A robot's forearm turns 230 degrees each way and must meet a hard stop at 233, which no fixed stop can do. Design the piece between the two links that makes it possible.

All distances run forward from the front face of the reducer's flange.

- The fixed reducer body is 46.96 mm across and reaches to 20 mm. Screw heads stand 3 mm high, out to radius 30.
- The fixed link has one stop, from radius 34 outward, 8 degrees to each side of its middle, ending at 12 mm. Its room has a radius of 38 mm.
- The turning link's face lies at 20.5 mm, in a recess of radius 36 that starts at 17 mm. A 5 mm steel pin at radius 29 reaches back from it to 14.5 mm.

The drive peaks at 30 N m. Nothing there is greased. We need 20 a year.

An open ring that rides on the reducer's body solves it. The pin takes a lug on the ring along, until one end of the ring meets the fixed stop. The pin turns 165 degrees before it touches the lug, so the ring must slide 68 degrees each way; it therefore spans 208 degrees.

The bore is 47.1 mm, 0.14 mm over the body. The ring starts 0.25 mm in front of the screw heads and is 10.7 mm thick. Its 73 mm outside overlaps the fixed stop by 2.5 mm, while the lug, at radius 33, fits inside the turning link's recess. The lug ends 0.25 mm short of the turning face.

At 30 N m the pin presses with 1030 N, which bends the lug's root at about 23 MPa. The ring's end bears on the stop at 39 MPa. The ring itself works hardest: pin and stop together push it sideways off the body with 1580 N, and only its two ends hook it there, the far one with up to 2700 N. That bends the ring beside the lug with up to 81 N m. In its section of 12.95 x 10.7 mm a straight bar would see 270 MPa, but the ring's tight curve raises this to 317 MPa at the bore, and the pull of 2700 N adds 20: about 340 MPa, where 7075-T6 yields at about 500 MPa. If it springs open, the room's wall, 1.5 mm outside it, catches it. I mill it from 7075-T6 plate on both sides and hard anodise it, so that it can slide dry.

The part in CadQuery (millimetres):

```python
"""Elbow stop dog; z = 0 is the ring's back, 3.25 mm in front of the reducer's flange, and z runs forward."""

import math
import cadquery as cq

ARM_RANGE = [(-230, 230), (-115, 113), (-205, 55), (-230, 230), (-125, 120), (-400, 400)]
DOG_4 = dict(axis=3, bore=47.1, d=73, t=10.7, lug=(33, 17, 10), pin=5, pin_r=29, cast=(34, 8))
STOP_PAST = 3


def polar(r, angle):
    return r * math.cos(math.radians(angle)), r * math.sin(math.radians(angle))


def sector(inner, outer, half, z=0):
    """A part of a ring, that many degrees to each side of its middle."""
    return (
        cq.Workplane("XY", origin=(0, 0, z))
        .moveTo(*polar(inner, -half))
        .lineTo(*polar(outer, -half))
        .threePointArc((outer, 0), polar(outer, half))
        .lineTo(*polar(inner, half))
        .threePointArc((inner, 0), polar(inner, -half))
        .close()
    )


def dog_angles(dog):
    """How far a dog slides each way, and half of its own arc."""
    moving = math.degrees(math.asin(dog["pin"] / 2 / dog["pin_r"]))
    fixed = dog["cast"][1]
    slide = ARM_RANGE[dog["axis"]][1] + STOP_PAST - (180 - dog["lug"][2] - moving)
    return slide, 180 - slide - fixed


def stop_dog(dog):
    """An open ring that rides on the reducer: the turning link takes its lug along, until one of its ends meets the fixed link's stop."""
    r, height, half = dog["lug"]
    ring = sector(dog["bore"] / 2, dog["d"] / 2, dog_angles(dog)[1]).extrude(dog["t"])
    lug = sector(dog["bore"] / 2, r, half, dog["t"]).extrude(height - dog["t"])
    return ring.union(lug)


result = stop_dog(DOG_4)
```
